Behind each drive wheel of a robotic mower, something has to keep thrown grass, mud and stones off the chassis side and the motor's fixings. Measure outward from the chassis's mounting face, on the wheel's axis. Four screw bosses end at 0, 48 mm ahead of and behind the axis and 14 mm above and below it. The motor's mount fills 56 mm in height and 78 mm in length, with screw heads up to 10.5 mm out, and its round nose, about 26 mm across, reaches 16.5 mm. The turning hub begins at 17 mm and the 210 mm tyre at 21 mm. A skirt starts 148 mm behind the axis. We need 80,000 a year, for outdoor use.

Only 6.5 mm lies between the mount's screw heads and the hub, so this has to be a thin, flat shield. I mould it in PP, which takes knocks from stones without cracking and lets mud go easily.

The plate is 3 mm thick and spans 11 to 14 mm out. It clears the screw heads by 0.5 mm and the hub by 3 mm. A rim round the edge stiffens it and ends at 17 mm, 4 mm short of the tyre. In plan it is 124 mm high and 273 mm long, from 128 mm ahead of the axis to 145 mm behind, just short of the skirt. A 28 mm hole passes the motor's nose.

Four hollow legs reach back to the bosses. The screws sit deep inside them and clamp only 3 mm of plastic. Everything draws in one direction, so the tool needs no slides.

The part in CadQuery (millimetres):

```python
"""Wheelhouse. The origin lies on the wheel's axis, at the chassis's mounting face: z points outward, y to the tail, and x is upright.
WHEELHOUSE_Y and MOUNT_Y are measured from the mower's middle, to the plate's back and to the mounting face."""

import cadquery as cq

WALL = 3
DRAFT = 1.5
CLEAR = 4.6
WHEELHOUSE, WHEELHOUSE_Y = (-128, 145, 124), 158  # from y, to y, and its height along x
MOUNT_Y = 147
HOUSE_SCREWS = [(-48, 14), (48, 14)]


def both(points):
    """Each place, and its twin on the other side."""
    return [(p[0], side * p[1]) for p in points for side in (-1, 1)]


HOUSE_HOLES = [(z, x) for x, z in both(HOUSE_SCREWS)]  # in the axle's own plane

start, end, high = WHEELHOUSE
back = WHEELHOUSE_Y - MOUNT_Y
rim = cq.Plane(origin=(0, (start + end) / 2, back + WALL + 3), xDir=(1, 0, 0), normal=(0, 0, -1))


def pan(inset, depth):
    """The plate's outline, set in from its edge and drawn from the rim toward the back. It narrows on its way by the draft."""
    plan = cq.Sketch().rect(high - 2 * inset, end - start - 2 * inset).vertices().fillet(30 - inset)
    return cq.Workplane(rim).placeSketch(plan).extrude(depth, taper=DRAFT)


pegs = cq.Workplane("XY").pushPoints(HOUSE_HOLES).circle(14 / 2).extrude(back + 1, taper=-DRAFT)
wells = cq.Workplane("XY", origin=(0, 0, WALL)).pushPoints(HOUSE_HOLES).circle(8.8 / 2).extrude(back, taper=-DRAFT)
holes = cq.Workplane("XY").pushPoints(HOUSE_HOLES).circle(CLEAR / 2).extrude(back)
bore = cq.Workplane("XY", origin=(0, 0, back)).circle(28 / 2).extrude(WALL)

house = pan(0, WALL + 3).union(pegs)
house = house.cut(pan(WALL, 3)).cut(bore).cut(wells).cut(holes)

result = house
```
